- Level bearing housing at the foot of a 50 mm square mast. A gripping head rolls in it by hand, through 90°.
- Datum: the mast's upright axis, forward positive.
- Shaft: 30 mm, in two sealed ball bearings 30 x 62 x 16, pressed on it and centred at -37 and +27 mm. A sleeve holds their inner rings 48 mm apart.
- The screw that clamps those rings must not load the balls.
- An 8 mm dowel stands out of the rear face, 38 mm below the shaft's axis; a slotted plate on the shaft stops against it.
- Load: 490 N at +372 mm, plus the head's weight, about 145 N at +300 mm.
- Fixed to the mast for good. 60 a year.

The load overhangs, so it puts 490 x 409 / 64 = 3.1 kN on the front bearing. The head's weight adds 145 x 337 / 64 = 0.8 kN, which makes 3.9 kN, and the housing must hold both seats in line. It is one piece, turned from S355 hollow bar and welded to the mast's coped end. Welding distorts it, so the seats are left 0.6 mm small and bored afterwards.

The length is 80 mm: two 16 mm bearings and the 48 mm sleeve. The shoulders, bored 56 mm, stand only 47.6 mm apart, because the rear seat is 16.4 mm deep. The outer rings slide in their seats with 0.4 mm of float, so the clamping force stays in the inner rings.

The dowel sets the outside diameter. At 90 mm the wall is 14 mm, and the dowel's hole, 12 mm deep, sits in the middle of it with 3 mm of steel on either side. The hub is powder-coated with the mast, its seats and the dowel's hole plugged, because the coat would keep the rings and the dowel out.

The model, in CadQuery:

```python
"""Head hub. z runs forward along its axis from the rear face, which lies at -45 mm from the mast's axis; y points up."""

import cadquery as cq

BALL_SEAT, DOWEL_FIT = 0.01, -0.02  # on the diameter: the outer rings slide in H7 bores, and the dowel is pressed in
BALL_FLOAT = 0.4  # the sleeve parts the inner rings by this much more than the housing's shoulders part the outer ones
HUB_D = 90
HUB_LENGTH = 80
HUB_PIN_R = 38
HUB_BEARING = (30, 62, 16)  # 6206

seat, width = HUB_BEARING[1] + BALL_SEAT, HUB_BEARING[2]
edge = 0.5  # every outer corner has a lead-in chamfer

part = (
    cq.Workplane("XY")
    .circle(HUB_D / 2)
    .circle(56 / 2)
    .extrude(HUB_LENGTH)
    .cut(cq.Workplane("XY").circle(seat / 2).extrude(width + BALL_FLOAT))
    .cut(cq.Workplane("XY", origin=(0, 0, HUB_LENGTH - width)).circle(seat / 2).extrude(width))
)
part = part.edges("<Z or >Z").chamfer(edge)
part = part.edges("%CIRCLE").edges(cq.selectors.RadiusNthSelector(0)).chamfer(edge)

# stop pin
part = part.cut(cq.Workplane("XY").center(0, -HUB_PIN_R).circle((8 + DOWEL_FIT) / 2).extrude(12))

result = part
```
